In a parallelogram lifting arm, the lower of two links keeps the far end upright. This part is its body, between three round cross-bosses that are joined to it permanently.

- End bosses: 80 mm in diameter, axes 1,120 mm apart.
- Middle boss: 40 mm in diameter and 80 mm long, 290 mm from the rear axis.
- Two plates, 84 mm apart, swing past the sides at the middle boss.
- The link above comes as near as 115 mm, axis to axis, and is 55 mm deep below its own axis.
- Loads: 36 kN of compression; up to 8 kN across the link at the middle boss; 1.4 kN m of twist when the arm swings sideways.
- 150 a year, painted with the rest of the arm.

Twist calls for a closed section, and the 84 mm between the plates allows 80 mm of width. A standard 80 × 60 × 5 tube in S355 fits, and leaves 30 mm to the link above.

The weakest place is the cross-hole for the middle boss, which takes 40 mm out of both side walls. There the compression gives 42 MPa. If this link alone took the 8 kN, bending would add about 83 MPa. The total of 125 MPa is well below yield. The twist gives 34 MPa of shear in the full tube.

The tube is sawn to 1,060 mm and notched with hole saws. Its ends start 30 mm from the boss axes, so that a land of about 3 mm remains above and below each notch. All three cuts are 0.2 mm larger than their bosses, a close fit for welding.

The part in CadQuery (millimetres):

```python
"""Lower link tube."""

import math
import cadquery as cq

LINK = 1120
TIE_AT = 290
LINK_W = 80
LOWER_H = 60
LINK_WALL = 5
LINK_R = 8
BOSS_D = 80
TIE_BOSS_D = 40
WELD_GAP = 0.2


def rounded_bar(start, length, wide, high, r):
    return (
        cq.Workplane("YZ", origin=(start, 0, 0))
        .rect(wide, high)
        .extrude(length)
        .edges("|X")
        .fillet(r)
    )


def hollow_section(start, length, wide, high, wall, r):
    bore = rounded_bar(start, length, wide - 2 * wall, high - 2 * wall, r - wall)
    return rounded_bar(start, length, wide, high, r).cut(bore)


def fish_mouth_start(high):
    """How far from a boss's axis a link's tube ends, so that its top and bottom keep a land."""
    return round(math.sqrt((BOSS_D / 2) ** 2 - (high / 2 - 3) ** 2))


def link_tube(high):
    start = fish_mouth_start(high)
    tube = hollow_section(start, LINK - 2 * start, LINK_W, high, LINK_WALL, LINK_R)
    bosses = (
        cq.Workplane("XZ")
        .pushPoints([(0, 0), (LINK, 0)])
        .circle(BOSS_D / 2 + WELD_GAP / 2)
        .extrude(LINK_W, both=True)
    )
    tie_boss = (
        cq.Workplane("XZ")
        .center(TIE_AT, 0)
        .circle(TIE_BOSS_D / 2 + WELD_GAP / 2)
        .extrude(LINK_W, both=True)
    )
    return tube.cut(bosses).cut(tie_boss)


def make_lower_link_tube():
    return link_tube(LOWER_H)


result = make_lower_link_tube()
```
